The left end of a control cabinet needs a wall that lets out cooling air and carries a 6.5 kg door; 20 a year, in a damp greenhouse. The cabinet's shell is folded from 2 mm steel, 248 mm deep and 348 mm high outside, with 25 mm lips along the top and bottom of its open rear. From the shell's lower front corner (back, up), a filter with an 89 mm square body centres on 125, 228 with M4 screws at ±53 mm, an M16 cable gland sits at 155, 304, and the hinges' M5 screws stand 232 back at 47, 81, 267 and 301 up, pulling with about 140 N a hinge when the door is open.

The wall is a flat 2 mm plate of DC01, like the shell, so it can be welded in tight all round and painted with it.

It fits inside the shell: 244 × 344 mm with 2.5 mm corners, to clear the shell's bends. Between the rear lips it runs on by 2 mm, flush with the shell's rear edge, which closes the corner beside the door.

A 92 mm square opening passes the filter's body with 1.5 mm all round. The gland gets a 16.5 mm hole above the filter.

Two millimetres is too thin for tapped threads that carry a door. The hinge and filter screws get clinch nuts, in 6.4 and 5.4 mm holes. The hinge holes lie 16 mm from the rear edge. One laser program cuts the outline, and the nuts' holes are drilled.

The part in OpenSCAD (millimetres):

```openscad
// Outlet wall.

$fn = 96;

DEPTH = 1750;
EXIT_Y = 750;
HINGE_FIX = 16;
HINGE_PITCH = 34;
SMALL_GLAND_M = 16;
CABINET_H = 348;
CABINET_Y = 595;
CABINET_T = 2;
LID_D = 32;
LIP = 25;
SHELL_D = DEPTH / 2 - CABINET_Y - LID_D;
LID_HINGE_Z = 110;
CONDUIT_Z = 304;
FAN_AT = [125, 228];
FAN = 120;
FAN_CUT = 92;
BOTH = [-1, 1];
CLINCH_HOLE = [[3, 4.2], [4, 5.4], [5, 6.4], [6, 8.7]];
LEAD_GLAND_AT = [EXIT_Y - CABINET_Y, CONDUIT_Z];

// Hole in sheet for a self-clinching nut or standoff of size m.
module clinched(m) {
    circle(d = lookup(m, CLINCH_HOLE));
}

module corners(a, b) {
    for (i = BOTH, j = BOTH)
        translate([i * a, j * b])
            children();
}

module rectangle_rounded(w, h, r) {
    offset(r = r)
        square([w - 2 * r, h - 2 * r], center = true);
}

// An end wall lies in its own plane: x back from the cabinet's front, y up.
module end_wall_holes() {
    for (a = BOTH, b = BOTH)
        translate([SHELL_D - HINGE_FIX, CABINET_H / 2 + a * LID_HINGE_Z + b * HINGE_PITCH / 2])
            clinched(5);
    translate(FAN_AT)
        corners(FAN / 2 - 7, FAN / 2 - 7)
            clinched(4);
    translate(LEAD_GLAND_AT)
        circle(d = SMALL_GLAND_M + 0.5);
}

module wall() {
    linear_extrude(CABINET_T)
        difference() {
            translate([SHELL_D / 2, CABINET_H / 2]) {
                rectangle_rounded(SHELL_D - 2 * CABINET_T, CABINET_H - 2 * CABINET_T, CABINET_T + 0.5);
                translate([0, -(CABINET_H - 2 * LIP - 1) / 2])
                    square([SHELL_D / 2, CABINET_H - 2 * LIP - 1]);
            }
            translate(FAN_AT)
                rectangle_rounded(FAN_CUT, FAN_CUT, 2);
            end_wall_holes();
        }
}

wall();
```
